A 1.4 kg servo motor hangs under a robot's elbow and drives a spur wheel above it. Design the piece between motor and casing; it also closes the wheel's grease room. 1,200 a year, in oil mist and splashes.

Origin: the wheel's axis, in the casing's flat underside; x forward, y left, in mm.
- Motor axis at (-20, -10.3), to be held closely, as the gears run at 22.5 mm centres. Its face has a 50 mm spigot 2.5 high and four M4 screws on a 70 mm circle, on the diagonals. Its 20 mm pinion starts 13 mm above that face and must start at least 0.5 mm above the underside.
- Grease room: x -33 to 20, y -24 to 18.5, with corners of 11 mm radius. The head of the wheel's screw, 5.5 mm across, hangs 3 mm below the underside; its 12 mm washer ends level with the underside.
- Casing: M5 threads at (-29, -57), (41, -63), (41, -7), (24, 17); 4 mm dowels, 5 mm proud, at (-17, -65), (43, -35).
- A sheet cover needs M4 threads facing forward at x 63, y -73 and -5, 8 mm down.
- Gear force: 260 N.

The gear centres depend on this piece, so spigot seat and dowel holes are cut in one block: 6061-T6 plate, milled and painted black.

It is 12 mm thick. That puts the pinion 1 mm above the casing's underside, and gives depth for the 3 mm spigot seat, the motor's M4 threads and the cover's M4 threads in the front edge.

The first dowel has a round hole and fixes the place. The second stands in a slot 4.04 by 5 mm that points at the first, so it stops rotation without fighting the hole spacing.

The pinion passes through a 23 mm hole. A pocket 18 mm across and 5 mm deep clears the wheel's screw head by 2 mm and leaves 4 mm of metal over the motor's spigot seat. The outline covers the grease room with at least 5 mm of border for sealant, except at the M5 hole at (24, 17), where 4 mm is left between hole and room. The four M5 heads are sunk 6 mm, so they lie inside the plate.

The part in FreeCAD (millimetres):

```python
"""J4 motor plate, z up. The brief's origin, on the wheel's axis in the casing's underside, lies at (97, 35, 47) here."""

import FreeCAD as App
import Part
from FreeCAD import Vector
from math import cos, pi, radians, sin, sqrt, tan

X = Vector(1, 0, 0)
Z = Vector(0, 0, 1)
PLAY = 0.04  # added to the width of a dowel's slot
DOWEL_TRAVEL = 0.5  # each way along the slot of a dowel
ELBOW_UNDER = 47
J4_PLATE_T, J4_PLATE_FRONT = 12, 160
J4_MOTOR_X = 77
J4_PINION_X = 97
HYPOID_OFFSET = 35
SPUR_MODULE = 1
PINION_TEETH = 18
WHEEL_TEETH = 27
SPUR_CENTRES = SPUR_MODULE * (PINION_TEETH + WHEEL_TEETH) / 2
LIGHT = 1.9
M4_PITCH, M4_PILOT = 0.7, 3.3
M5_CLEARANCE, M5_HEAD = 5.5, 8.5
MOTOR_SPIGOT, MOTOR_SPIGOT_H = 50, 2.5
MOTOR_CIRCLE, MOTOR_FLANGE = 70, 7


def polar(radius, angle):
    return radius * cos(radians(angle)), radius * sin(radians(angle))


def evenly(count, start=0):
    return [start + 360 * k / count for k in range(count)]


# Holes start at their spots and are entered against way.

def bored(way, spots, d, depth):
    return [Part.makeCylinder(d / 2, depth, spot, -way) for spot in spots]


def seat(way, spots, d, depth, lead=0.5):
    """An H7 bore with a lead-in."""
    return bored(way, spots, d, depth) + [Part.makeCone(d / 2 + lead, d / 2, lead, spot, -way) for spot in spots]


def drilled(way, spots, d, depth):
    """A blind hole with the drill's point."""
    tips = [Part.makeCone(d / 2, 0, d / 2 / tan(radians(59)), spot - way * depth, -way) for spot in spots]
    return bored(way, spots, d, depth) + tips


def tapped_m4(way, spots, depth):
    return bored(way, spots, 4, depth) + drilled(way, spots, M4_PILOT, depth + 2 * M4_PITCH)


def reamed(way, spots, d, depth):
    return bored(way, spots, d, depth) + drilled(way, spots, d - 0.2, depth + 1)


def centred(w, h, r):
    return [(-w / 2, -h / 2, r), (w / 2, -h / 2, r), (w / 2, h / 2, r), (-w / 2, h / 2, r)]


def rounded(corners):
    """Start, middle and end of the arc at each corner (u, v, radius)."""
    points, arcs = [Vector(u, v, 0) for u, v, _ in corners], []
    for k, here in enumerate(points):
        radius = corners[k][2]
        back = (points[k - 1] - here).normalize()
        on = (points[(k + 1) % len(points)] - here).normalize()
        half = back.getAngle(on) / 2
        arcs.append((here + back * (radius / tan(half)),
                     here + (back + on).normalize() * (radius / sin(half) - radius),
                     here + on * (radius / tan(half))))
    return arcs


def prism(corners, height):
    """An outline drawn up from z = 0."""
    arcs, edges = rounded(corners), []
    for (start, middle, end), following in zip(arcs, arcs[1:] + arcs[:1]):
        edges.append(Part.Arc(start, middle, end).toShape())
        edges.append(Part.LineSegment(end, following[0]).toShape())
    return Part.Face(Part.Wire(edges)).extrude(Z * height)


J4_MOTOR_FACE = ELBOW_UNDER - J4_PLATE_T
J4_MOTOR_AT = Vector(J4_MOTOR_X, HYPOID_OFFSET - sqrt(SPUR_CENTRES**2 - (J4_PINION_X - J4_MOTOR_X)**2), J4_MOTOR_FACE)
J4_MOTOR_SCREWS = [J4_MOTOR_AT + Vector(*polar(MOTOR_CIRCLE / 2, a), 0) for a in evenly(4, 45)]
J4_PLATE_SCREWS = [Vector(x, y, J4_MOTOR_FACE) for x, y in ((68, -22), (138, -28), (138, 28), (121, 52))]
ELBOW_COVER_SCREWS = [Vector(J4_PLATE_FRONT, y, 39) for y in (-38, 30)]
J4_PLATE_DOWELS = [Vector(80, -30, ELBOW_UNDER), Vector(140, 0, ELBOW_UNDER)]
DOWEL_D, DOWEL_DEPTH = 4, 5.5

J4_PLATE_OUTLINE = [(48, -45, 6), (J4_PLATE_FRONT, -45, 3), (J4_PLATE_FRONT, 42, 3), (130, 59, 6), (46.5, 59, 3)]

plate = prism(J4_PLATE_OUTLINE, J4_PLATE_T)
plate.translate(Vector(0, 0, J4_MOTOR_FACE))

# The first dowel is the pilot, and the second clocks the joint: its free end stands in a slot that points at the first.
pilot, clock = J4_PLATE_DOWELS
wide = DOWEL_D + PLAY
slot = prism(centred(DOWEL_D + 2 * DOWEL_TRAVEL, wide, wide / 2 - 0.01), DOWEL_DEPTH)
slot.Placement = App.Placement(clock - Z * DOWEL_DEPTH, App.Rotation(X, clock - pilot))

J4_PLATE_CUTS = [
    # motor spigot and pinion passage
    *seat(-Z, [J4_MOTOR_AT], MOTOR_SPIGOT, MOTOR_SPIGOT_H + 0.5),
    *bored(-Z, [J4_MOTOR_AT], 23, J4_PLATE_T + 0.5),
    # motor screws
    *tapped_m4(-Z, J4_MOTOR_SCREWS, 14 - MOTOR_FLANGE + 1.5 * M4_PITCH),
    # plate screws, heads sunk
    *bored(-Z, J4_PLATE_SCREWS, M5_HEAD + 1, 6),
    *bored(-Z, J4_PLATE_SCREWS, M5_CLEARANCE, J4_PLATE_T + 0.5),
    # wheel screw room
    *bored(Z, [Vector(J4_PINION_X, HYPOID_OFFSET, ELBOW_UNDER)], 18, 5),
    # plate dowels
    *reamed(Z, [pilot], DOWEL_D, DOWEL_DEPTH),
    slot,
    # elbow cover screws
    *tapped_m4(X, ELBOW_COVER_SCREWS, 10 - LIGHT + 1.5 * M4_PITCH),
]

result = plate.cut(J4_PLATE_CUTS).removeSplitter()
Part.show(result)
```
